This is the fixed fork in which a robot hand's wrist nods. One per robot, 300 a year, indoors.

Datum: centre of the seat on the post, z up. The seat is 20 mm across, with a 7.8 mm pilot 1.5 mm high and M3 threads at y ±7.

The nod axis runs along x at z 32. On the left, the servo's output disc presents a flat face at x -26, with M3 threads on a 14 mm circle and one in the centre. On the right, a bearing of 8 mm outside diameter occupies x 25.5 to 29.5; its flange begins at x 28.6 and need not touch. Both must be in line.

The moving wrist sweeps a radius of 24 mm about the axis, and a cable hangs below it. The servo can put 2.6 N m on the disc at stall. The bearing side only guides.

One strip of 2 mm 5052, 25 mm wide, is laser-cut and folded into a U 56 mm across. That puts the left cheek's inner face on the disc at x -26. The base's upper face is 30 mm below the axis; with 2.4 mm screw heads on it, the wrist still clears by more than 3 mm.

Folding cannot hold two bores in line, so both centre holes are reamed together afterwards, to 8.03 mm. The bearing slides in with retaining compound, and a chamfer to 8.6 mm leads it. As the flange stays off the cheek, the bearing can settle sideways wherever the wrist puts it.

All the servo's torque enters through the left cheek and twists the base. At stall that is 3 × 2,600 / (25 × 2²) = 78 MPa in shear. This is the weakest place, and it also gives more than a degree of twist.

The model, in CadQuery:

```python
"""U-bracket."""

import cadquery as cq

T, BEND_R = 2, 2
HUB_BORE, HUB_PCD, HUB_HOLE = 8, 14, 3.2  # hub pattern of standard servo brackets and 25T discs
U_W, STRAP_W, NOD_H, CHEEK_HOLE_Z = 56, 25, 32, 13
BEARING_D = 8
BEARING_SEAT, SEAT_MOUTH = BEARING_D + 0.03, 8.6  # sliding fit, filled with retaining compound


def hub_holes(x=0, y=0):
    return [(x + i * HUB_PCD / 2, y + j * HUB_PCD / 2) for i, j in ((-1, 0), (1, 0), (0, -1), (0, 1))]


outside = (
    cq.Workplane("XY")
    .box(U_W, STRAP_W, NOD_H, centered=(True, True, False))
    .edges("|Y and <Z")
    .fillet(BEND_R + T)
    .union(cq.Workplane("YZ").center(0, NOD_H).circle(STRAP_W / 2).extrude(U_W / 2, both=True))
)
inside = (
    cq.Workplane("XY", origin=(0, 0, T))
    .box(U_W - 2 * T, 2 * STRAP_W, NOD_H + STRAP_W, centered=(True, True, False))
    .edges("|Y and <Z")
    .fillet(BEND_R)
)
base_holes = (
    cq.Workplane("XY")
    .circle(HUB_BORE / 2)
    .extrude(T)
    .union(cq.Workplane("XY").pushPoints(hub_holes()).circle(HUB_HOLE / 2).extrude(T))
)
cheek_holes = (
    cq.Workplane("YZ")
    .pushPoints([*hub_holes(0, NOD_H), (0, CHEEK_HOLE_Z)])
    .circle(HUB_HOLE / 2)
    .extrude(U_W, both=True)
)

bracket = outside.cut(inside).cut(base_holes).cut(cheek_holes)
for side in (-1, 1):
    cheek = cq.Plane(origin=(side * U_W / 2, 0, NOD_H), xDir=(0, 1, 0), normal=(side, 0, 0))
    bracket = bracket.copyWorkplane(cq.Workplane(cheek)).cskHole(BEARING_SEAT, SEAT_MOUTH, 90, depth=T)

result = bracket
```
